Each folding blade of a drone's propeller swings on one of these. Datum: the lower hub's upper face, z up along the pivot.
- Lower hub: 10.00 mm bore, 4.7 mm long, then a 13.5 mm recess below. The part must stay in it when the blade is off.
- Blade: 10.0 mm bore, z 0.7 to 9.7; it turns by hand and must never be clamped.
- Washers of 10.2 mm bore lie under and over the blade.
- Upper hub member: underside to be held at z 10.2; it has a 9.5 mm seat, 2.5 deep.
- An M4 screw comes down through the upper member and reaches z 4.5; no loose nut.
- The blade pulls sideways with 2.7 kN.
- Spray; 3,000 a year.

One turned piece of stainless 303 serves as pivot, distance piece and nut.

From below, a 13 mm head stops it in the lower hub, where a 10.04 mm seat presses into the 10.00 mm bore. The barrel above is 9.8 mm, so the blade swings with 0.2 mm of play. The top narrows to 9.44 mm, enters the upper member's seat and stands on its floor. The screw therefore clamps metal on metal at z 12.7, and the gap stays at 10.2 mm however hard it is tightened.

The M4 thread is cut from the top, 9 mm deep in full thread. The blade's pull bears on 9 mm of the barrel, and the hub members hold the sleeve at about the middles of their seats, 13.8 mm apart. This bends the barrel with 2,700 × (13.8 / 4 − 9 / 8) = 6,280 N mm. With the screw hole taken out, the section modulus is 90 mm³, so the stress is 70 MPa, well under the 190 MPa that even soft 303 bears before it yields.

Seat, barrel, end and thread are cut in one chucking, which keeps the blade square to the hub.

The model, in FreeCAD:

```python
"""Pivot sleeve. Takes the blade's pull into both hub members, and is the pivot screw's nut; its origin is in the lower hub's upper face."""

import FreeCAD as App
import Part
from FreeCAD import Vector

LEAD_IN = 0.3  # chamfer on seats, spigots and shaft ends
TAP_DEPTH, TAP_ROOM = {2.5: 5, 3: 7.5, 4: 9, 5: 11}, 2.5  # full thread in blind holes, and what is drilled past it
PIVOT_D, PIVOT_PLAY, PIVOT_PRESS, PIVOT_GRIP = 10, 0.2, 0.04, 4.7  # free in the blade, pressed through the lower hub
PIVOT_HEAD_D = 13
PIVOT_HEAD_H = 1.5
PIVOT_SEAT_D, PIVOT_SEAT_L, PIVOT_SEAT_PLAY = 9.5, 2.5, 0.06  # the sleeve's end stands on the floor of this seat in the upper hub member
WASHER_T = 0.5
ROOT_PLAY = 0.2  # left over in the gap; a rubber ring in the lower hub, under the lower washer, takes it up
ROOT_T = 9
HUB_GAP = ROOT_T + 2 * WASHER_T + ROOT_PLAY


def half_section(points):
    """The face that a round piece is revolved from, as (radius, z)."""
    corners = [Vector(r, 0, z) for r, z in points]
    return Part.Face(Part.makePolygon(corners + corners[:1]))


def sleeve_outside():
    """From the head up: press seat in the lower hub, barrel for the blade, and the end that centres the upper hub member and sets the gap."""
    head, press, barrel, end = PIVOT_HEAD_D / 2, (PIVOT_D + PIVOT_PRESS) / 2, (PIVOT_D - PIVOT_PLAY) / 2, (PIVOT_SEAT_D - PIVOT_SEAT_PLAY) / 2
    foot, top = -PIVOT_GRIP - PIVOT_HEAD_H, HUB_GAP + PIVOT_SEAT_L
    return [(head - LEAD_IN, foot), (head, foot + LEAD_IN), (head, -PIVOT_GRIP), (press, -PIVOT_GRIP), (press, -LEAD_IN), (barrel, 0), (barrel, HUB_GAP - WASHER_T),
            (end, HUB_GAP), (end, top - LEAD_IN), (end - LEAD_IN, top)]


outside = sleeve_outside()
section = half_section([(0, outside[0][1]), *outside, (0, outside[-1][1])])
sleeve = section.revolve(Vector(0, 0, 0), Vector(0, 0, 1), 360)
sleeve = sleeve.cut(Part.makeCylinder(2, TAP_DEPTH[4] + TAP_ROOM, Vector(0, 0, outside[-1][1]), Vector(0, 0, -1)))  # M4

result = sleeve
Part.show(result)
```
